- Joins a swinging landing leg to a drone's deck. 80 a year.
- Datum: mid-height of the deck; x outward, y sideways, z up.
- Deck plates lie at z = ±20. Both have 4.5 mm holes at (x, y) = (−31, ±20.3), (−22, ±20.3) and (−31, ±60).
- The leg's housing, 24 mm thick, swings 71° on an 8 mm pin at x 6.1, z 11.6. Its top reaches in to x = −21.4.
- Two 4 mm links, 32.2 mm over their outer faces, turn on separate 8 mm pins at x 13.9, z −11.1. These pins have 11 × 1.5 mm heads and must not back out.
- A 5 mm bundle of leads passes inboard to outboard at y 38.5, z 0.
- Hard landing: 990 N upward at x 170; the links push with 6.7 kN together.

The landing load tips the bracket: 990 N × 0.198 m from the screws' middle is 196 N m. Over 40 mm of height that is 4.9 kN at each plate. I count on the four M4 screws in the cheeks alone, at 1.2 kN each: 140 MPa in shear, well within a steel screw. The far two hang on 3 mm webs, which bend before they take a full share.

I mill it from one block of 7075-T6. Two cheeks, 8 mm thick and 32.6 mm apart, straddle the links. Above z 5.5, outboard of x −2, they thicken inward to a 24.4 mm gap, so the pivot pin is held right beside the housing. The opening runs back to x −32, clear of the housing's top.

A 3 mm web runs out each side to an 8 mm boss for the far screws. One web has an 8 mm hole for the leads' grommet.

The link pins' heads sit in recesses, and an M4 thread 8.5 mm away takes a screw whose head laps over each. Shallow pockets lighten the cheeks.

The part in build123d (millimetres):

```python
"""Leg bracket."""

from build123d import *

PITCH = {2: 0.4, 2.5: 0.45, 3: 0.5, 4: 0.7, 5: 0.8, 6: 1}
BLEND = 6.5  # where a boss meets its web
DECK_GAP = 40
LEG_SPLAY = 19
CASE_T = 24
PIVOT = (9.5, 9)
CRANK = 24
LINK_T = 4
PIN_D = 8
PIN_HEAD = (11, 1.5)
NUT_L = CASE_T + 0.2
BRACKET_BACK, BRACKET_NOSE, BRACKET_CHEEK, BRACKET_PAD = -35, 23, 8, (-2, 5.5)  # a pad on each cheek carries the pivot's pin up to the housing
BRACKET_GAP, LINK_GAP = CASE_T + 0.4, NUT_L + 2 * LINK_T + 0.4
BRACKET_W = LINK_GAP + 2 * BRACKET_CHEEK
BRACKET_POCKET = (-8.5, 15, 32, 4)  # middle, length, height, depth
WING_L, WING_T, WING_RAMP, WING_LEAD = 64, 3, 8, (38.5, 8)  # a web each side reaches out to the far screws
BRACKET_HOLES = [(BRACKET_BACK + x, side * y) for x, y in ((4, (LINK_GAP + BRACKET_CHEEK) / 2), (13, (LINK_GAP + BRACKET_CHEEK) / 2), (4, WING_L - 4)) for side in (1, -1)]
KEEPER_AT = 8.5
BASE = (Align.CENTER, Align.CENTER, Align.MIN)
X, Y, Z = Vector(1, 0, 0), Vector(0, 1, 0), Vector(0, 0, 1)
SIDES = (1, -1)


def level(z, points):
    return [(x, y, z) for x, y in points]


def in_bracket(x, z):
    """A point of the lowered leg as the bracket sees it."""
    return tuple(Vector(x, z).rotate(Axis.Z, LEG_SPLAY))[:2]


PIVOT_AT, ANCHOR = in_bracket(*PIVOT), in_bracket(PIVOT[0], PIVOT[1] - CRANK)
KEEPER = (ANCHOR[0] - KEEPER_AT, ANCHOR[1])


def hole(d, depth, along, *points):
    with Locations(*[Location(Plane(p, z_dir=along)) for p in points]):
        Cylinder(d / 2, depth, align=BASE, mode=Mode.SUBTRACT)


def tapped(d, depth, along, *points):
    """A blind thread at its major diameter, with two pitches of core hole below it."""
    hole(d - PITCH[d], depth + 2 * PITCH[d], along, *points)
    hole(d, depth, along, *points)


def block(x, y, z, mode=Mode.ADD):
    """A box between two values on each axis."""
    with Locations(tuple(sum(span) / 2 for span in (x, y, z))):
        Box(*(abs(b - a) for a, b in (x, y, z)), mode=mode)


half, web, cheek, boss = DECK_GAP / 2, BRACKET_BACK + WING_T, BRACKET_W / 2, WING_L - BRACKET_CHEEK
wing = [(BRACKET_NOSE, cheek), (web, cheek), (web, boss - WING_RAMP), (BRACKET_BACK + BRACKET_CHEEK, boss), (BRACKET_BACK + BRACKET_CHEEK, WING_L), (BRACKET_BACK, WING_L)]
(pad, step), (middle, long, high, deep) = BRACKET_PAD, BRACKET_POCKET
with BuildPart() as bracket:
    with BuildSketch() as plan:
        Polygon(*wing, *[(x, -y) for x, y in reversed(wing)], align=None)
        fillet(plan.vertices().filter_by_position(Axis.X, web - 0.1, web + 0.1), BLEND)
        fillet([v for v in plan.vertices() if abs(v.Y) > WING_L - 0.1], 2)
        with Locations(((web + pad) / 2, 0)):
            RectangleRounded(pad - web, LINK_GAP, BLEND, mode=Mode.SUBTRACT)
    extrude(amount=half, both=True)
    block((pad - BLEND, BRACKET_NOSE), (-BRACKET_GAP / 2, BRACKET_GAP / 2), (-half, half), Mode.SUBTRACT)
    block((pad - BLEND, BRACKET_NOSE), (-LINK_GAP / 2, LINK_GAP / 2), (-half, step), Mode.SUBTRACT)  # room for the links
    hole(PIN_D, BRACKET_W, Y, *[(x, -cheek, z) for x, z in (PIVOT_AT, ANCHOR)])
    hole(4, BRACKET_W, Y, (KEEPER[0], -cheek, KEEPER[1]))
    hole(WING_LEAD[1], WING_T, X, (BRACKET_BACK, WING_LEAD[0], 0))
    for way in SIDES:
        hole(PIN_HEAD[0] + 0.2, PIN_HEAD[1], -way * Y, (ANCHOR[0], way * cheek, ANCHOR[1]))
        tapped(4, 8, -way * Z, *level(way * half, BRACKET_HOLES))
        with BuildSketch(Plane((middle, way * cheek, 0), x_dir=X, z_dir=way * Y)):
            RectangleRounded(long, high, 5.5)
        extrude(amount=-deep, mode=Mode.SUBTRACT)

result = bracket.part
```
